A pool's rim is screwed down at its ends, and this lid hides the screws from bathers' hands, yet must come off again without tools. It lies in a recess 2 mm deep, whose sides slope in by 0.5 mm down to its floor and whose corners at the surface, rounded to 4 mm, are at 8/148, 138/113, 84/-9 and 8/-23 mm (along the rim from its left end, seen from outside the pool / outward from the wall line), with the outer edge bulging through 85/140. Centred at 74/83 there is an opening that narrows to 66.3 mm along the rim by 15 mm across at its lower edge, 12.7 mm below the surface, and a finger can reach that edge from beneath; sun and frost apply, and 42,000 are needed a year.

Fixings must not show, so the lid holds itself from below with two snap hooks facing apart. It is a 2 mm plate, flush with the rim, and 0.8 mm smaller than the recess's mouth all round so that it drops in easily; at the floor, where the recess has closed in by 0.5 mm, a gap of 0.3 mm is left.

The hooks are 14 mm wide, 1.5 mm thick and 66 mm apart over their outer faces. Each barb stands out 1.2 mm and catches under the opening's lower edge by about 1.05 mm. Going in, a leg 11 mm long bends by that much: 1.5 × 1.5 × 1.05 / 11² = 2 % strain, which polypropylene bears again and again. Below the barb a 3.5 mm sloping nose leads it in. From beneath, a finger presses one hook back and the lid lifts.

It is injection-moulded in one piece.

The part in CadQuery (millimetres):

```python
"""Left cover. x runs along the rim from its left end, y from the wall line toward the water, so that outward sizes are negative, and z up from the rim's surface."""

import math

import cadquery as cq

DRAFT = 1
SCREW_Y = (-113, -53)
SCREW_MID = sum(SCREW_Y) / 2
COVER = [(8, -148), (85, -140), (138, -113), (84, 9), (8, 23)]
LID_T = 2
LID_R = 4
LID_PLAY = 0.8
HOOK_W = 14
HOOK_T = 1.5
HOOK_L = 13
HOOK_NOSE = 3.5
BARB = 1.2
COVER_HOOKS = (74, SCREW_MID)
COVER_SPAN = 66


def cover_outline():
    wire = (
        cq.Workplane("XY", origin=(0, 0, -LID_T))
        .moveTo(*COVER[0])
        .threePointArc(COVER[1], COVER[2])
        .lineTo(*COVER[3])
        .lineTo(*COVER[4])
        .close()
        .val()
    )
    return wire.fillet2D(LID_R, wire.Vertices())


def hooks(span):
    """Two snap legs under a lid, their barbs facing apart. A finger under the rim presses one back to free the lid."""
    x, tip = span / 2, -HOOK_L - HOOK_NOSE
    leg = (
        cq.Workplane("XZ")
        .polyline([(x, -LID_T), (x, -HOOK_L), (x + BARB, -HOOK_L), (x + BARB - 0.1, -HOOK_L - 0.5), (x - 0.4, tip), (x - HOOK_T + 0.3, tip), (x - HOOK_T, -LID_T)])
        .close()
        .extrude(HOOK_W, both=True)
    )
    top = HOOK_W / 2
    bottom = top + tip * math.tan(math.radians(DRAFT))
    drafted = (
        cq.Workplane("YZ")
        .polyline([(-top, 0), (-bottom, tip), (bottom, tip), (top, 0)])
        .close()
        .extrude(span, both=True)
    )
    return leg.intersect(drafted).mirror("YZ", union=True)


cover = (
    cq.Workplane(obj=cover_outline())
    .toPending()
    .offset2D(-LID_PLAY)
    .extrude(LID_T, taper=DRAFT)
    .union(hooks(COVER_SPAN).translate((*COVER_HOOKS, 0)))
)

result = cover
```
